Body of a 250 V rail relay socket. Millimetres: x from the midplane, y from the lower end, z from the back.
- Relay blades 2.6 × 0.5: x ±6.6; y 27.75, 34.1, 40.4, 44.5. Relay seats at z 28.5.
- Module pins: (−3.9, 17.1), (3.9, 17.1), (1.5, 13.1); key 2 × 8 at y 20.8.
- Captive screws, heads 5.1 × 2, x ±9.5; y and head top: 54.6/59, 63.3/40.5, 72/22, 5.7/26.5.
- Cages 5.2 × 4.4 slide 2.8 without turning. Wires enter along y, 11.4 below the head tops.
- Back plate 25.1 × 75.3 snaps in at y 9, 48, 68.3.
- Rail: y 15 to 50.3. Latch travel 2.2, stopped here.
- M3 panel screws: (±11.5, 37). Stirrup pegs, diameter 2: y 26.8, z 26.7. Labels 4.2 × 7.6: (±10.4, 14.5).
- Terminal sets load from behind.
- 80 N from the relay, 1 N·m per screw; finger-safe; V-0; 500,000 a year.

Everything live loads from behind, so the front can stay closed except for narrow openings. That suits an injection moulding in PA6-GF30 V0: one core forms the pockets behind, and slides form the sides and wire entries.

The side walls are 0.8 mm at the back and thicken to 1.3 mm at the top through 0.5° of draft. The deck is 1.5 mm thick, with tapered blade slots of 3.2 × 1.2 mm.

Each screw head comes up a 5.35 mm bore and stops under a rim 4.3 mm across and 1.9 mm thick, which keeps the screw in and fingers out. Guide walls beside each cage take its torque. Outside, each wire meets a funnel that narrows from 3.9 × 4 to 3.2 × 2.8 mm.

Pockets round the blades carry barriers between the rows for creepage. Two teeth at the lower end stop the latch both ways. Windows in the side walls receive the back plate's catches.

CAD program (CadQuery, mm):

```python
"""Housing."""

from math import atan2, degrees, hypot, radians, tan

import cadquery as cq

DRAFT = 0.5
SLOPE = tan(radians(DRAFT))
PLAY = 0.1
SLIDE_PLAY = 0.2
LEAD, LEAD_ANGLE = 0.4, 30  # chamfers that lead the terminal sets in
SIDES = (-1, 1)
HALF = 13.5
LENGTH = 77.7
DECK = 28.5
TIER_PITCH = 8.7
TIER_RISE = 18.5
HEIGHT = 61
TOWER_Y = 50.3
COIL_STEP = 21
LIP_W, LIP_T = 15, 1.2
DIMPLE_D, DIMPLE_DEPTH = 0.8, 0.15
EDGE_R = 0.3
FACE_T = 1.5
WALL = 1
ROOM_HALF = 12.7
UNDER_DECK = DECK - FACE_T
TOWER_FOOT = TOWER_Y - (HEIGHT - DECK) * SLOPE
SCREW_X = 9.5
SCREW_INSET = 5.7
NC, NO, COMMON = TIERS = [(LENGTH - SCREW_INSET - (2 - i) * TIER_PITCH, HEIGHT - i * TIER_RISE) for i in range(3)]
COIL = (SCREW_INSET, DECK)
TERMINAL_ROWS = [(NC, 1), (NO, 1), (COMMON, 1), (COIL, -1)]  # with the way that their wire entries face
MOUTH_D, RIM_D, HEAD_SINK = 5, 4.3, 2
RIM_T, BORE_D = HEAD_SINK - PLAY, 5.35  # the rim traps the head, which comes up its bore from the back
GROOVE_X, GROOVE_DEPTH, GROOVE_END = (7.5, 11.7), 2.1, 5.8
EYE_D, EYE_INSET, EYE_DEPTH = 1.4, 1.3, 2.5
COLLAR_DEPTH, COLLAR_SINK = 10.6, 0.9  # the groove's floor rises round the wire's funnel
FUNNEL, THROAT = (3.9, 4), (3.2, 2.8)  # IEC 60999-1, wires to 2.5 mm2, stripped 7
CELL_BACK, CELL_FRONT, CELL_REACH = 3.4, 2.3, 4  # from the screw's axis
GUIDE_X = (5.4, 6.8)
CELL_X = ROOM_HALF - HEIGHT * SLOPE
BLADE_X = 6.6
NC_ROW = 44.5
NO_ROW = NC_ROW - 4.1
COMMON_ROW = NO_ROW - 6.3
COIL_ROW = COMMON_ROW - 6.35
ROWS = (NC_ROW, NO_ROW, COMMON_ROW, COIL_ROW)
BLADES = [(side * BLADE_X, row) for row in ROWS for side in SIDES]
SLOT_W, SLOT_H, SLOT_TAPER = 3.2, 1.2, 5
POCKET_W, POCKET_L, POCKET_R, POCKET_Z = 3.6, 3.4, 0.5, 17.9
BARRIER_ZS = (12.1, 16.5, 16.5)
FURROW_W, FURROW_FLOOR = 2.9, 0.8
WELL_Y, WELL_D = 28.5, 4.5
WELL_FLOOR = 19
KEY_Y, KEY_W, KEY_L = 20.8, 2, 8
MODULE_D = 3.8
MODULE_PINS = [(-3.9, 17.1), (3.9, 17.1), (1.5, 13.1)]
FIX_X, FIX_Y, FIX_D, FIX_HEAD_D, FIX_SEAT = 11.5, 37, 3.3, 5.7, 19
FIX_WALL = 0.9
WAIST_HALF, WAIST_Y, WAIST_Z = 11.3, 22.4, 22
STIRRUP_SEAT = [(10.6, 19.5), (11.8, 19.5), (12.7, 21.8), (12.7, 23.2), (10.6, 23.2)]
PEG_Y, PEG_Z, PEG_D, PEG_L = 26.8, 26.7, 2, 1.7
PIP_Y, PIP_PITCH, PIP_D = 30.5, 3, 1.3
CLEAT_Y, CLEAT_L, CLEAT_W, CLEAT_H = 44.6, 3.4, 1.2, 0.5
WINDOWS = [(9, 2), (48, 5.3), (68.3, 2)]
WINDOW_L, WINDOW_H = 4, 2.5
RAIL_Y, RAIL_W, RAIL_FLOOR, RAIL_SLOT = 15, 35.3, 3.5, 1.3
RAIL_TOP = RAIL_Y + RAIL_W
HOOK_Z = RAIL_FLOOR - RAIL_SLOT
HOOK_REACH, HOOK_LAND, HOOK_LEAD = 1.4, 0.8, 0.3
BUMP_Y, BUMP_R, BUMP_H = 47.5, 3, 0.2  # takes up the lip's play under the hook
HOOK = [(RAIL_TOP, HOOK_Z), (RAIL_TOP - HOOK_REACH, HOOK_Z), (RAIL_TOP - HOOK_REACH, HOOK_Z - HOOK_LAND), (RAIL_TOP + HOOK_LEAD, 0)]
HEAD_H = 2
SHANK_L = 7
HEAD_DEPTH = HEAD_SINK + HEAD_H
STRIP_T, STRIP_R, CORNER_R = 1, 0.8, 0.4
NC_RUN_Z = 14  # its front face
TONGUE_DEPTH = HEAD_DEPTH + SHANK_L
SHOULDER = STRIP_T / 2 + STRIP_R + CORNER_R
SHOULDER_DEPTH = TONGUE_DEPTH + STRIP_T / 2 + SHOULDER
CAGE_W = 5.2
CAGE_T = 0.8
CAGE_R = 0.4
STROKE = 2.8
OPENING = STROKE + PLAY  # the empty cage closes on its corner radii
CAGE_DEPTH = TONGUE_DEPTH + STRIP_T + OPENING + CAGE_T
ENTRY_DEPTH = TONGUE_DEPTH + STRIP_T + THROAT[1] / 2
APRON_W = CAGE_W - 2 * (CAGE_T + CAGE_R)
APRON_REACH = 3.6
BAND = (4.2, 6.1)
CONTACT_Z = NC_RUN_Z + STRIP_R
BAND_Z = [CONTACT_Z + z for z in BAND]
PLATE_T = 1.2
PLATE_END = 1.2
PLATE_Z = RAIL_FLOOR + PLATE_T
TRACK_HALF = 10.8
TOOTH_X, TOOTH_T, TOOTH_Z, TOOTH_LEAD = (3.4, 6.9), PLATE_END - PLAY, 1.7, 0.5  # the housing's two stop teeth
BARB = 0.7
RUNNER_X = TRACK_HALF - SLIDE_PLAY
BARB_X = RUNNER_X + BARB
LEGEND_X, LEGEND_Y, LEGEND_W, LEGEND_L = 10.4, 14.5, 4.2, 7.6
LEGEND_T, LEGEND_GAP = 1, 0.5  # a small blade goes down the gap and under the bevelled end
CLIP_W = 2
CLIP_SPAN = 4.6
CLIP_T = 0.8
CLIP_L = 4.8
CLIP_Z = DECK - LEGEND_T - CLIP_L


def on(side, *xs):
    return [side * x for x in xs]


def about(middle, size):
    return middle - size / 2, middle + size / 2


def span(work, us, vs):
    """A rectangle between two pairs of coordinates."""
    return work.moveTo(sum(us) / 2, sum(vs) / 2).rect(abs(us[1] - us[0]), abs(vs[1] - vs[0]))


def block(xs, ys, root, tip, angle=DRAFT):
    """A drafted block or pocket from z = root to z = tip."""
    width, length, height = abs(xs[1] - xs[0]), abs(ys[1] - ys[0]), abs(tip - root)
    inset = height * tan(radians(angle))
    # The wedge narrows along its plane's y, which points from root to tip
    plane = cq.Plane((sum(xs) / 2, sum(ys) / 2, root), (1, 0, 0), (0, root - tip, 0))
    return cq.Workplane(plane).wedge(
        width, height, length, inset, inset, width - inset, length - inset, centered=(True, False, True)
    )


def rounded_block(xs, ys, radius, root, tip):
    """A drafted block or pocket with rounded corners."""
    plan = cq.Sketch().rect(abs(xs[1] - xs[0]), abs(ys[1] - ys[0])).vertices().fillet(radius)
    work = cq.Workplane(origin=(sum(xs) / 2, sum(ys) / 2, root))
    return work.placeSketch(plan).extrude(tip - root, taper=DRAFT)


def lead_in(xs, ys, z):
    """Flares the mouth of a pocket that opens to the back at z."""
    return block(xs, ys, z, z + 2 * LEAD, LEAD_ANGLE)


def module_openings(root, tip, wall=0):
    """The round opening for A2 and the slanted oval for A1."""
    single, upper, lower = MODULE_PINS
    width = MODULE_D + 2 * wall
    dx, dy = upper[0] - lower[0], upper[1] - lower[1]
    hole = cq.Workplane(origin=(*single, root)).circle(width / 2).extrude(tip - root, taper=DRAFT)
    oval = (
        cq.Workplane(origin=(lower[0] + dx / 2, lower[1] + dy / 2, root))
        .slot2D(hypot(dx, dy) + width, width, degrees(atan2(dy, dx)))
        .extrude(tip - root, taper=DRAFT)
    )
    return hole.union(oval)


def well_and_key(root, tip, wall=0):
    well = cq.Workplane(origin=(0, WELL_Y, root)).circle(WELL_D / 2 + wall).extrude(tip - root, taper=DRAFT)
    return well.union(rounded_block(about(0, KEY_W + 2 * wall), about(KEY_Y, KEY_L + 2 * wall), CORNER_R, root, tip))


def notches(z, width):
    """The outlines of the two notches for panel screws, open to the sides."""
    return (
        cq.Workplane(origin=(0, 0, z))
        .pushPoints([(side * HALF, FIX_Y) for side in SIDES])
        .slot2D(2 * (HALF - FIX_X) + width, width)
    )


def terminal_cells(y, face, way):
    """The room for one row's two terminals, with a hollow between their guide ribs."""
    lean, rib_end, bore_l = face * SLOPE, face - CAGE_DEPTH, ENTRY_DEPTH + THROAT[1] - RIM_T
    wall_end = face - TIER_RISE - FACE_T if face > DECK else PLATE_Z

    def ys(back, front, z=0):
        return y - way * (back + lean - z * SLOPE), y + way * (front + lean - z * SLOPE)

    cells = (
        block(about(0, 2 * ROOM_HALF), ys(CELL_BACK, CELL_FRONT), 0, rib_end)
        .union(block(about(0, 2 * (GUIDE_X[0] + lean)), ys(CELL_BACK, CELL_REACH if way > 0 else CELL_FRONT), 0, face - FACE_T))
        # A slot through each guide rib holds the strip's yoke
        .union(block(about(0, 2 * SCREW_X), ys(CELL_BACK, STRIP_T - CELL_BACK), 0, face - SHOULDER_DEPTH))
        .union(lead_in(about(0, 2 * SCREW_X), ys(CELL_BACK - PLAY, STRIP_T + LEAD - CELL_BACK, rib_end), rib_end))
        .union(lead_in(about(0, 2 * CELL_X), ys(0, CELL_FRONT + LEAD, wall_end), wall_end))
    )
    for side in SIDES:
        bore = cq.Solid.makeCone(
            BORE_D / 2 + bore_l * SLOPE, BORE_D / 2, bore_l, cq.Vector(side * SCREW_X, y, face - RIM_T - bore_l)
        )
        cells = (
            cells.union(block(on(side, GUIDE_X[1] - lean, CELL_X + lean), ys(CELL_BACK, CELL_FRONT), 0, face - HEAD_DEPTH))
            .union(lead_in(on(side, GUIDE_X[1] - PLAY - LEAD, ROOM_HALF - (rib_end + WALL) * SLOPE), ys(CELL_BACK, CELL_FRONT, face), rib_end))
            .union(block(about(side * SCREW_X, APRON_W + 2 * (SLIDE_PLAY + lean)), ys(0, APRON_REACH + SLIDE_PLAY), 0, face - ENTRY_DEPTH))
            .union(bore)
        )
    if face > DECK:
        cells = cells.union(block(about(0, 2 * ROOM_HALF), ys(CELL_BACK, CELL_REACH), 0, wall_end))
        cells = cells.union(block(about(0, 2 * ROOM_HALF), (y, y + TIER_PITCH), 0, rib_end - TIER_RISE))
    return cells


def housing_room():
    """The hollow of the housing, open to the back, with its cells, sleeves, pockets and barriers."""
    across = about(0, 2 * ROOM_HALF)
    over_band = BAND_Z[1] + PLAY
    room = (
        block(across, (PLATE_END - PLAY, LENGTH - PLATE_END + PLAY), 0, PLATE_Z)
        .union(block(across, (SCREW_INSET + CELL_BACK + WALL, NC[0]), 0, UNDER_DECK))
        .union(block(across, (SCREW_INSET, NC[0]), 0, DECK - CAGE_DEPTH))
        .union(block(about(0, 2 * (GUIDE_X[0] + DECK * SLOPE)), (PLATE_END - PLAY, SCREW_INSET), 0, COIL_STEP - FACE_T))
        .union(block(about(0, 2 * (BARB_X + SLIDE_PLAY)), (-WALL, PLATE_END), 0, RAIL_FLOOR))
    )
    # Two teeth reach into the latch and stop it both ways
    tooth = [(0, RAIL_FLOOR), (0, TOOTH_Z + TOOTH_LEAD), (TOOTH_LEAD, TOOTH_Z), (TOOTH_T, TOOTH_Z), (TOOTH_T, RAIL_FLOOR)]
    for x in (TOOTH_X[0], -TOOTH_X[1]):
        room = room.cut(cq.Workplane("YZ", origin=(x, 0, 0)).polyline(tooth).close().extrude(TOOTH_X[1] - TOOTH_X[0]))
    for row, way in TERMINAL_ROWS:
        room = room.union(terminal_cells(*row, way))
    # The walls behind waist, stirrup seats and legends
    tower_wall = NC[0] - CELL_BACK - (HEIGHT - UNDER_DECK) * SLOPE
    for xs, ys, tip in [
        ((WAIST_HALF - WALL, HALF), (WAIST_Y, tower_wall), WAIST_Z - WALL),
        ((STIRRUP_SEAT[0][0] - WALL, HALF), (STIRRUP_SEAT[0][1] - WALL, STIRRUP_SEAT[-1][1] + WALL), WAIST_Z - WALL),
        ((LEGEND_X - LEGEND_W / 2 - WALL, HALF), about(LEGEND_Y, LEGEND_L + 2 * WALL), DECK - LEGEND_T - WALL),
        ((LEGEND_X - CLIP_W / 2 - PLAY - WALL, HALF), (LEGEND_Y - CLIP_SPAN / 2 - PLAY - CLIP_T, STIRRUP_SEAT[0][1]), CLIP_Z),
    ]:
        for side in SIDES:
            room = room.cut(block(on(side, *xs), ys, UNDER_DECK, tip))
    # Sleeves round the panel screws, the well, the key slot, the module contacts and the blade contacts
    for width, tip in [
        (FIX_HEAD_D + 2 * FIX_WALL, FIX_SEAT - FACE_T),
        (FIX_D + 2 * (FIX_WALL + UNDER_DECK * SLOPE), 0),
    ]:
        room = room.cut(notches(UNDER_DECK, width).extrude(tip - UNDER_DECK, taper=DRAFT))
    room = room.cut(module_openings(UNDER_DECK, over_band, WALL))
    for x, y in BLADES:
        room = room.cut(block(about(x, POCKET_W + 2 * WALL), about(y, POCKET_L + 2 * WALL), UNDER_DECK, POCKET_Z))
    # The pockets widen to the back
    flare = (UNDER_DECK - FIX_SEAT + FACE_T) * SLOPE
    for x, y in BLADES:
        room = room.union(
            rounded_block(about(x, POCKET_W + 2 * flare), about(y, POCKET_L + 2 * flare), POCKET_R + flare, FIX_SEAT - FACE_T, UNDER_DECK)
        )
    # Each pocket's inboard wall ends on the contact's band, and holds it when the relay is drawn
    for x, y in BLADES:
        room = room.union(block((0, x), about(y, POCKET_L + 2 * (UNDER_DECK - POCKET_Z) * SLOPE), POCKET_Z, over_band))
        # Its flared mouth runs out through the floor of the panel screw's sleeve
        mouth = about(x, POCKET_W + 2 * LEAD), about(y, POCKET_L + 2 * LEAD)
        room = room.union(lead_in(*mouth, POCKET_Z - PLAY))
        room = room.union(block(*mouth, FIX_SEAT - FACE_T, POCKET_Z))
    room = room.cut(well_and_key(UNDER_DECK, POCKET_Z, WALL))
    # Barriers between the rows and between the coil's poles, and a rib under the furrow
    for above, row, tip in zip(ROWS, ROWS[1:], BARRIER_ZS):
        middle = row + min(POCKET_L + WALL, above - row) / 2
        room = room.cut(block((-HALF, HALF), about(middle, WALL), UNDER_DECK, tip))
    (a2_x, a2_y), _, (a1_x, a1_y) = MODULE_PINS
    room = room.cut(block(about((a2_x + a1_x) / 2, WALL), (a1_y - MODULE_D / 2, a2_y), UNDER_DECK, POCKET_Z))
    return room.cut(block((-HALF, HALF), (COMMON_ROW + POCKET_L / 2, NO_ROW - POCKET_L / 2), UNDER_DECK, UNDER_DECK - WALL))


def front_openings():
    """All that is sunk into the housing from the front."""
    cuts = cq.Workplane()
    for side in SIDES:
        for (y, face), way in TERMINAL_ROWS:
            cuts = cuts.union(cq.Solid.makeCone(RIM_D / 2, MOUTH_D / 2, RIM_T, cq.Vector(side * SCREW_X, y, face - RIM_T)))
            end = y + way * SCREW_INSET
            for depth, tip in ((GROOVE_DEPTH, face - COLLAR_DEPTH), (COLLAR_SINK, face - TIER_RISE if face > DECK else GROOVE_END)):
                cuts = cuts.union(block(on(side, *GROOVE_X), (end - way * depth, end + way * WALL / 2), face, tip))
        seat = (
            cq.Workplane(origin=(0, 0, DECK))
            .polyline([(side * x, y) for x, y in STIRRUP_SEAT])
            .close()
            .extrude(WAIST_Z - DECK, taper=DRAFT)
        )
        cuts = (
            cuts.union(seat)
            .union(block(about(side * LEGEND_X, LEGEND_W + SLIDE_PLAY), (LEGEND_Y - LEGEND_L / 2 - LEGEND_GAP, LEGEND_Y + LEGEND_L / 2 + PLAY), DECK, DECK - LEGEND_T))
            .union(block(about(side * LEGEND_X, CLIP_W + 2 * PLAY), about(LEGEND_Y, CLIP_SPAN + PLAY), DECK - LEGEND_T, CLIP_Z))
        )
    for x, y in BLADES:
        cuts = cuts.union(block(about(x, SLOT_W), about(y, SLOT_H), DECK, DECK - FACE_T, SLOT_TAPER))
    mouth, floor = about(FIX_Y, FURROW_W), about(FIX_Y, FURROW_FLOOR)
    furrow = (
        cq.Workplane("YZ", origin=(-WAIST_HALF, 0, 0))
        .polyline([(mouth[0], DECK), (floor[0], UNDER_DECK), (floor[1], UNDER_DECK), (mouth[1], DECK)])
        .close()
        .extrude(2 * WAIST_HALF)
    )
    return (
        cuts.union(well_and_key(DECK, WELL_FLOOR))
        .union(module_openings(DECK, BAND_Z[1]))
        .union(cq.Workplane(origin=(0, GROOVE_DEPTH / 2, DECK)).cylinder(2 * DIMPLE_DEPTH, DIMPLE_D / 2))
        .union(furrow)
    )


def side_openings():
    """All that is sunk into the right side: waist, screw notch, snap windows, eyes and the rail channel."""
    waist = cq.Workplane("YZ", origin=(WAIST_HALF, 0, 0))
    flank = cq.Workplane("YZ", origin=(HALF, 0, 0))
    cuts = span(waist, (WAIST_Y, TOWER_FOOT), (WAIST_Z, DECK)).extrude(HALF - WAIST_HALF)
    # The stirrup's peg, its two detent pips and a cleat stand in the waist
    cuts = (
        cuts.cut(waist.moveTo(PEG_Y, PEG_Z).cylinder(2 * PEG_L, PEG_D / 2))
        .cut(waist.pushPoints([(PIP_Y, PEG_Z), (PIP_Y, PEG_Z - PIP_PITCH)]).sphere(PIP_D / 2))
        .cut(waist.moveTo(CLEAT_Y, PEG_Z).box(CLEAT_L, CLEAT_W, 2 * CLEAT_H))
    )
    for z, width in ((0, FIX_D), (FIX_SEAT, FIX_HEAD_D)):
        cuts = cuts.union(notches(z, width).extrude(DECK - z).solids(">X"))
    eyes = [(y + SCREW_INSET - EYE_INSET, face - EYE_DEPTH) for y, face in TIERS] + [(EYE_INSET, COIL_STEP - EYE_DEPTH)]
    cuts = cuts.union(flank.pushPoints(eyes).circle(EYE_D / 2).extrude(GROOVE_X[1] - SLIDE_PLAY - HALF))
    rail = (
        cq.Workplane("YZ", origin=(HALF, 0, 0))
        .polyline([(RAIL_TOP, RAIL_FLOOR), (RAIL_Y, RAIL_FLOOR), (RAIL_Y, 0), *HOOK[::-1]])
        .close()
        .extrude(-WALL)
        .cut(span(flank, about(FIX_Y, FIX_D + 2 * (FIX_WALL + PLAY / 2)), (0, RAIL_FLOOR)).extrude(-WALL))
        .cut(flank.moveTo(BUMP_Y, RAIL_FLOOR + BUMP_R - BUMP_H).circle(BUMP_R).extrude(-WALL))
    )
    cuts = cuts.union(rail)
    for y, sill in WINDOWS:
        cuts = cuts.union(span(flank, about(y, WINDOW_L), (sill, sill + WINDOW_H)).extrude(-WALL))
    return cuts


def wire_entries(way):
    """The funnels in the floors of the grooves, at the tiered end (1) or the coil end (-1)."""
    sections = [(SCREW_INSET - COLLAR_SINK + SLIDE_PLAY, sum(GROOVE_X) / 2, FUNNEL), (CELL_FRONT + WALL / 2, SCREW_X, THROAT), (CELL_FRONT, SCREW_X, THROAT)]
    cuts = cq.Workplane()
    for y, face in TIERS if way > 0 else [COIL]:
        for side in SIDES:
            outlines = [
                cq.Workplane("XZ", origin=(side * x, y + way * reach, face - ENTRY_DEPTH)).rect(*size).val()
                for reach, x, size in sections
            ]
            cuts = cuts.union(cq.Solid.makeLoft(outlines, True))
    return cuts


steps = []
for (y, face), root in zip(TIERS[::-1], (0, COMMON[1], NO[1])):
    steps += [(y + SCREW_INSET + (face - root) * SLOPE, root), (y + SCREW_INSET, face)]
coil_end = [(GROOVE_DEPTH, DECK), (GROOVE_DEPTH - (DECK - COIL_STEP) * SLOPE, COIL_STEP), (0, COIL_STEP), (-COIL_STEP * SLOPE, 0)]
housing = (
    cq.Workplane("YZ", origin=(-HALF, 0, 0))
    .polyline([*steps, (TOWER_Y, HEIGHT), (TOWER_FOOT, DECK), *coil_end])
    .close()
    .extrude(2 * HALF)
    .edges("not(|X or |Y)")
    .fillet(EDGE_R)
    .union(span(cq.Workplane(origin=(0, 0, DECK)), about(0, LIP_W), (0, GROOVE_DEPTH)).extrude(-LIP_T))
)
right = side_openings()
for cut in (housing_room(), front_openings(), right.mirror("YZ"), right, *map(wire_entries, SIDES)):
    housing = housing.cut(cut)

result = housing
```
